- Job: close the underside of a micro servo, hold its circuit board and back up its motor.
- Datum: outer face of the base, Z 0, X from mid-body. The case above is 23 x 12.5 and starts at Z 5.5, with 1.25 mm corner holes at X ±10.2, Y ±4.95.
- Two 1 x 19 screws pass up at (-10.2, 4.95) and (10.2, -4.95). Tips must end between Z 19.5 and 20.5; heads are 1.9 x 0.7 and may not stand out.
- Board 12 x 10.2 x 0.8, centred at X -3.8, may be touched only beyond Y ±4.6. Its two -X corners are cut off at 45 degrees, 1.8 mm along each edge. Two fingers of the case above, 1.6 mm wide at X -2.33, reach down to Z 3 over its rim, from Y ±4.6 to ±5.35, and keep it from rising.
- Three 1.25 mm lead cores, 1.3 apart, run under it and out at -X. A 4.3 mm wide tongue comes down on them to Z 1.85.
- Motor 10 x 8, axis X 6.6, end face Z 2.8, with a 3.6 mm boss to Z 2.2. Its two solder tabs, at Y ±3.5, reach down to Z 1.3, and their 0.6 mm wires rise past the board's +X end at Y ±3.8.
- Translucent blue; polycarbonate isn't moulded here under 1 mm; 100,000 a year.

Walls and floor are about 0.8 mm to leave room for motor and board, so the material is PA6, injection moulded in a straight-pull mould. Where the motor's pocket cuts into the screw post beside it, the wall to the screw hole thins to 0.39 mm.

The heads sit in corner recesses 1 mm deep. That puts the screw tips at Z 20 and the heads 0.3 mm below the surface. The floor steps up round the recesses to keep its thickness.

Four ribs carry the board at Z 2.05, level with the tops of the 1.25 mm cores on the floor. Four crush ribs grip its edges by 0.05 mm each, so it is pressed in without screws. All of them touch only the rim that is free of parts.

The lead leaves through a 4.5 mm notch, open at the top, so the soldered lead is laid in rather than threaded. Two ribs end 0.05 mm under the motor, either side of its boss, and keep it from backing out. Pegs of 1.13 mm locate the cover in the two spare corner holes.

The model, in CadQuery:

```python
"""Bottom cover. Stands on its outside at z = 0, open side up."""

import math
import cadquery as cq

LENGTH, WIDTH, CORNER_R = 23, 12.5, 0.5
WALL, DECK_T, RIB, DRAFT, INSIDE_R = 0.8, 1, 0.7, 0.5, 0.25
LEAD_IN = 0.3
EDGE_BREAK = 0.1
SEAM_Z = 5.5
DECK_Z = 16
ROOM_L, ROOM_W = LENGTH - 2 * WALL, WIDTH - 2 * WALL
PEG_PLAY = 0.12
STOP_GAP = 0.15
CRUSH = 0.05
CRUSH_R = 0.2
OUTPUT_X, PIN_CENTRES, MOTOR_CENTRES = -5.45, 6.25, 5.8
PIN_X = OUTPUT_X + PIN_CENTRES
MOTOR_X = PIN_X + MOTOR_CENTRES
POST_INSET, POST_R, PEG_POST_R, POST_BLEND = 1.3, 1.3, 0.8, 0.35
POST_X, POST_Y = LENGTH / 2 - POST_INSET, WIDTH / 2 - POST_INSET
SCREW_CORNERS = [(-POST_X, POST_Y), (POST_X, -POST_Y)]
PEG_CORNERS = [(POST_X, POST_Y), (-POST_X, -POST_Y)]
SCREW_HOLE_D = 1.25
RECESS, RECESS_DEPTH = 2.4, 1
PEG_H = 0.9
EDGE_R = 0.2
DIMPLE_D = 1.8
DIMPLE_PIP_D = 0.8
DIMPLE_DEPTH = 0.15
MOTOR_MOUTH_PLAY = 0.11
MOTOR_SEAT_H = 0.2
NOTCH_W = 4.5
CORE_D = 1.25
BOARD_W = 10.2
BOARD_T = 0.8
BOARD_Z = WALL + CORE_D
BOARD_RIB_XS, BOARD_RIB_Y = (OUTPUT_X - 1, 0.5), 4.6  # these ribs and the fingers of the case above touch only the board's bare rim
STOP_RIB_X, STOP_RIB_Y, STOP_RIB_Z = 2.75, 4.4, 3.9
MOTOR_REST_L, MOTOR_REST_OFFSET = 4, 2.9
MOTOR_D = 10
MOTOR_FLATS = 8
MOTOR_L = 12
MOTOR_Z = DECK_Z - DECK_T - MOTOR_SEAT_H
END_PLAY = 0.05
STANDING = (True, True, False)


def level(z):
    return cq.Workplane("XY", origin=(0, 0, z))


def motor_outline(grow=0):
    return (
        cq.Sketch()
        .circle(MOTOR_D / 2 + grow)
        .rect(MOTOR_FLATS + 2 * grow, 2 * MOTOR_D, mode="i")
    )


def drafted(outline, height, end_radius=0):
    """A prism from an outline, up or down, whose sides lean in by the mould's draft."""
    prism = outline.extrude(height, taper=DRAFT)
    if end_radius:
        prism = prism.edges(">Z" if height > 0 else "<Z").fillet(end_radius)
    return prism


def plan(length, width, radius):
    return cq.Sketch().rect(length, width).vertices().fillet(radius).reset()


sides = (1, -1)
cover = drafted(level(SEAM_Z).placeSketch(plan(LENGTH, WIDTH, CORNER_R)), -SEAM_Z, EDGE_R)
room = (
    cq.Sketch()
    .rect(ROOM_L, ROOM_W)
    .push(SCREW_CORNERS)
    .circle(POST_R, mode="s")
    .reset()
    .push(PEG_CORNERS)
    .circle(PEG_POST_R, mode="s")
    .reset()
    .clean()
    .vertices()
    .fillet(POST_BLEND)
    .reset()
)
cover = cover.cut(drafted(level(SEAM_Z).placeSketch(room), WALL - SEAM_Z, INSIDE_R))
cover = cover.cut(
    cq.Workplane("XY", origin=(MOTOR_X, 0, SEAM_Z))
    .placeSketch(motor_outline(MOTOR_MOUTH_PLAY))
    .extrude(MOTOR_Z - MOTOR_L - STOP_GAP - SEAM_Z)
)

# Corner recesses for the screw heads; the floor steps up round them
corners = [(math.copysign(LENGTH / 2, x), math.copysign(WIDTH / 2, y)) for x, y in SCREW_CORNERS]
steps = (
    level(WALL)
    .pushPoints(corners)
    .rect(2 * (RECESS + RIB), 2 * (RECESS + RIB))
    .extrude(RECESS_DEPTH)
    .edges("|Z")
    .fillet(WALL)
    .intersect(cq.Workplane("XY").box(ROOM_L, ROOM_W, 2 * SEAM_Z))
)
recesses = (
    level(0)
    .pushPoints(corners)
    .rect(2 * RECESS, 2 * RECESS)
    .extrude(RECESS_DEPTH)
    .edges("|Z")
    .fillet(CORNER_R)
)
screw_holes = drafted(
    level(SEAM_Z).pushPoints(SCREW_CORNERS).circle(SCREW_HOLE_D / 2), RECESS_DEPTH - SEAM_Z
)
cover = cover.union(steps).cut(recesses).cut(screw_holes)

# Notch for the lead, and a ring dimple in the middle of the base
lead_notch = drafted(level(SEAM_Z).center(-LENGTH / 2, 0).rect(3 * WALL, NOTCH_W), WALL - SEAM_Z)
ring_dimple = level(0).circle(DIMPLE_D / 2).circle(DIMPLE_PIP_D / 2).extrude(DIMPLE_DEPTH)
cover = cover.cut(lead_notch).cut(ring_dimple)

# Ribs under the board, beside it and at its end, and two that back up the motor's end cap
cover = cover.union(
    level(WALL)
    .pushPoints([(x, side * (BOARD_RIB_Y + ROOM_W / 2) / 2) for x in BOARD_RIB_XS for side in sides])
    .box(RIB, ROOM_W / 2 - BOARD_RIB_Y, BOARD_Z - WALL, centered=STANDING)
)
grip, top = BOARD_W / 2 - CRUSH, BOARD_Z + BOARD_T
profile = [(grip, BOARD_Z), (ROOM_W / 2, BOARD_Z), (ROOM_W / 2, top + 2 * LEAD_IN), (grip, top)]
for x in BOARD_RIB_XS:
    for side in sides:
        cover = cover.union(
            cq.Workplane("YZ", origin=(x, 0, 0))
            .polyline([(side * y, z) for y, z in profile])
            .close()
            .extrude(CRUSH_R, both=True)
        )
cover = cover.union(
    level(WALL)
    .pushPoints([(STOP_RIB_X, side * (STOP_RIB_Y + ROOM_W / 2) / 2) for side in sides])
    .box(RIB, ROOM_W / 2 - STOP_RIB_Y, STOP_RIB_Z - WALL, centered=STANDING)
)
cover = cover.union(
    level(WALL)
    .pushPoints([(MOTOR_X + side * MOTOR_REST_OFFSET, 0) for side in sides])
    .box(RIB, MOTOR_REST_L, MOTOR_Z - MOTOR_L - END_PLAY - WALL, centered=STANDING)
)

# Pegs for the two spare corner holes of the middle case
cover = cover.union(
    level(SEAM_Z).pushPoints(PEG_CORNERS).circle((SCREW_HOLE_D - PEG_PLAY) / 2).extrude(PEG_H)
)
cover = cover.edges(">Z").chamfer(2 * EDGE_BREAK)

result = cover
```
